One cuvette, 12.5 x 12.5 x 45 mm, has to stand in a reader's light path and be kept at 37 °C within 1 K. Its holder sits on the heated roof of a chamber. Origin: the cuvette's axis on that roof; x right, y to the rear, z up, in mm.

- Roof: holes for M3 screws at (-10.5, -13.5) and (10.5, 13.5).
- Light: crosses 8.5 above the cuvette's underside, from -x to +x; fluorescence leaves toward +y. Each of these three sides takes a 14 mm barrel with an M10 x 0.75 nose, 7 long.
- Two leaf springs, 4.8 wide, are screwed on top at y = ±14.5 (M3). They reach 11.9 down beside the cuvette and need room out to y = ±11.
- A 4 mm drain tube leaves toward -y.
- Above: a liner at z 30, with foam between. The cuvette's top must stay below z 52.

Spills of 10 ml occur. We need 1,000 a year.

Heat has to come up from the roof, so the holder is a solid block of aluminium 6061-T6, 30 x 46 x 26.5 mm. It stands outside the heated chamber, so with the roof at 37 °C the cuvette is estimated to run 2 K low, which misses the 1 K limit. I therefore ask the designer of the roof's control to hold the roof at 39.5 °C while cuvettes are read. Taken for a room at 25 °C, the 2 K are a sixth of the 12 K between roof and room. With the roof at 39.5 °C, the cuvette then stands at 39.5 - 19.5 / 6 = 36.25 °C in a room at 20 °C, and at 39.5 - 9.5 / 6 = 37.9 °C in one at 30 °C, both within 1 K. The sixth rests on an estimate, so a probe in a filled cuvette has to confirm the setting on the first reader.

The socket is 12.7 mm square and 23 mm deep, which leaves 22 mm of the cuvette above the block. Its floor at z = 3.5 puts the beam at z = 12, and the 14 mm barrels clear the roof by 5 mm.

The side walls are (30 - 12.7) / 2 = 8.65 mm thick, so a 7 mm nose ends short of the socket. Toward the rear the block is longer: the nose's bore ends 13.6 mm from the axis, outside the spring slot, which reaches 11 mm. A 5 mm bore carries the light on.

The drain's lowest point lies 1.5 mm below the socket's floor, so the socket empties.

The block is milled. Drilled 3.5 mm corners make room for the cuvette's square edges, and a 1 mm chamfer leads it in. Black anodising cuts reflections.

The model, in CadQuery:

```python
"""Cuvette holder."""

import math
import cadquery as cq

SOCKET, SOCKET_DEEP, BEAM, HOLDER = 12.7, 23, 8.5, (30, 46, 26.5)
LEAF_W = 4.8
LEAF_SCREW = 14.5
LEAF_ROOM = 12.5
HOLDER_SCREWS = [(-10.5, -13.5), (10.5, 13.5)]
SPOUT_D = 4
SPOUT_Z = 4
LEAD_IN = 1
NOSE_D = 10

CORNER_D = 3.5
LEAF_TAP, HOLDER_TAP, TAP_ROOM, EMISSION_TAP, EMISSION_DRILL, EMISSION_STOP = 4.5, 6.5, 1, 8.2, 9.4, 5


def drill_point(d, depth, at, direction):
    """The tapered end of a drilled hole."""
    tip = d / 2 - depth * math.tan(math.radians(59))
    return cq.Workplane(obj=cq.Solid.makeCone(d / 2, tip, depth, cq.Vector(*at), cq.Vector(*direction)))


(w, d, h), beam = HOLDER, HOLDER[2] - SOCKET_DEEP + BEAM
holder = cq.Workplane("XY").box(w, d, h, centered=(True, True, False)).edges("|Z").fillet(2)

top = cq.Workplane("XY", origin=(0, 0, h))
holder = holder.cut(top.rect(SOCKET, SOCKET).extrude(-SOCKET_DEEP))
lead_in = (
    top.box(SOCKET + 2 * LEAD_IN, SOCKET + 2 * LEAD_IN, 2 * LEAD_IN)
    .edges("|Z").fillet(1.5)
    .faces("<Z").edges().chamfer(LEAD_IN)
)
holder = holder.cut(lead_in)
holder = holder.cut(
    top.rarray(SOCKET - 2, SOCKET - 2, 2, 2).circle(CORNER_D / 2).extrude(-SOCKET_DEEP)
)

spout = cq.Workplane("XZ", origin=(0, -SOCKET / 2, SPOUT_Z)).circle(SPOUT_D / 2).extrude((d - SOCKET) / 2)
holder = holder.cut(spout).cut(drill_point(SPOUT_D, 1.1, (0, -SOCKET / 2, SPOUT_Z), (0, 1, 0)))

# room for the two leaves
leaf_room = top.rect(LEAF_W + 0.6, 22).extrude(-LEAF_ROOM).edges("|Z").fillet(2.6)
holder = holder.cut(leaf_room)

holder = holder.cut(cq.Workplane("YZ", origin=(0, 0, beam)).circle(NOSE_D / 2).extrude(w / 2, both=True))

# emission port, behind an aperture
port = cq.Workplane("XZ", origin=(0, d / 2, beam))
for bore, depth in ((NOSE_D, EMISSION_TAP), (9.3, EMISSION_DRILL), (EMISSION_STOP, d / 2)):
    holder = holder.cut(port.circle(bore / 2).extrude(depth))
holder = holder.cut(drill_point(9.3, 2, (0, d / 2 - EMISSION_DRILL, beam), (0, -1, 0)))

for bore, further in ((3, 0), (2.5, TAP_ROOM)):
    leaf_taps = (
        top.pushPoints([(0, -LEAF_SCREW), (0, LEAF_SCREW)])
        .circle(bore / 2).extrude(-(LEAF_TAP + further))
    )
    holder_taps = (
        cq.Workplane("XY").pushPoints(HOLDER_SCREWS)
        .circle(bore / 2).extrude(HOLDER_TAP + further)
    )
    holder = holder.cut(leaf_taps).cut(holder_taps)

result = holder
```
